Design the wheel that runs inside the track of a 3.4 kg inspection robot. The same wheel serves as road wheel and as idler.

The datum is the wheel's axis and middle plane. The axle is 24 mm above the floor and the track is 6 mm thick under the wheel. The track is 40 mm wide and has a row of guide horns along its middle, 4 mm wide and 6 mm high, which must keep it from running off.

Two 624 bearings (4 × 13 × 5 mm) sit with their outer faces at ±8 mm. A fixed tube, 6 mm long and up to 10 mm across, stands between their inner rings, and an M4 screw clamps rings and tube together. The wheel must still spin freely.

It turns at about 200 rpm, carries 5 N standing and 350 N in a fall, and works in wet silt without care. Yearly need: 1,000.

Axle height less track thickness fixes the diameter at 36 mm. I choose black acetal, which doesn't rust and runs quietly on the links. It is turned, because both bearing seats need a close fit. At 1,000 a year a mould is worth pricing later.

The wheel is 22 mm wide. A 6 mm groove down to 17 mm diameter splits it into two 8 mm rims. The horns get 1 mm on each side and 3.5 mm below their tips, and the rims keep the track in line.

The seats are 12.92 mm, a 0.08 mm press on the bearings. They are 5.1 mm deep, 0.1 mm more than the bearing, so the screw clamps only the inner rings and tube. A 10.5 mm bore clears the tube. The faces are dished 3 mm inside a 30 mm circle to bring the hub to 16 mm. Six 5.5 mm holes go through both halves.

Nothing on the wheel covers the bearings' outer faces, and a plain 624 has no seals, so wet silt would get in and the wheel would stop spinning freely. I choose the 624-2RS for both: it has a rubber seal on each side, is greased for life and is also 4 × 13 × 5 mm, so it fits the same seats. Its seals rub a little, which hardly slows the wheel.

CAD program (CadQuery, mm):

```python
"""Wheel."""

import cadquery as cq

CHAMFER = 0.3  # lead-in of turned ends and bores
ACETAL_PRESS = 0.08
WHEEL_D = 36
WHEEL_W, WHEEL_DISH_D, WHEEL_DISH, WHEEL_GROOVE, WHEEL_NECK, WHEEL_BORE = 22, 30, 3, 6, 17, 10.5
WHEEL_HOLES, WHEEL_HOLE_D, WHEEL_HOLE_R = 6, 5.5, 11.8
WHEEL_BEARING, SEAT_FLOAT = (4, 13, 5), 0.1  # 624-2RS, sealed against silt; the seats are deeper than the bearings, so that only the inner rings are clamped
HUB_W = WHEEL_W - 2 * WHEEL_DISH


def turned(points):
    """A round piece from its half section in r and z."""
    return cq.Workplane("XZ").polyline(points).close().revolve(360, (0, 0, 0), (0, 1, 0))


outside, width = WHEEL_BEARING[1] - ACETAL_PRESS, WHEEL_BEARING[2] + SEAT_FLOAT
half = [
    (WHEEL_BORE / 2, HUB_W / 2 - width),
    (outside / 2, HUB_W / 2 - width),
    (outside / 2, HUB_W / 2 - CHAMFER),
    (outside / 2 + CHAMFER, HUB_W / 2),
    (WHEEL_DISH_D / 2, HUB_W / 2),
    (WHEEL_DISH_D / 2, WHEEL_W / 2),
    (WHEEL_D / 2 - CHAMFER, WHEEL_W / 2),
    (WHEEL_D / 2, WHEEL_W / 2 - CHAMFER),
    (WHEEL_D / 2, WHEEL_GROOVE / 2),
    (WHEEL_NECK / 2, WHEEL_GROOVE / 2),
]
wheel = (
    turned(half + [(r, -z) for r, z in reversed(half)])
    .copyWorkplane(cq.Workplane("XY", origin=(0, 0, WHEEL_W / 2)))
    .polarArray(WHEEL_HOLE_R, 0, 360, WHEEL_HOLES)
    .hole(WHEEL_HOLE_D)
)

result = wheel
```
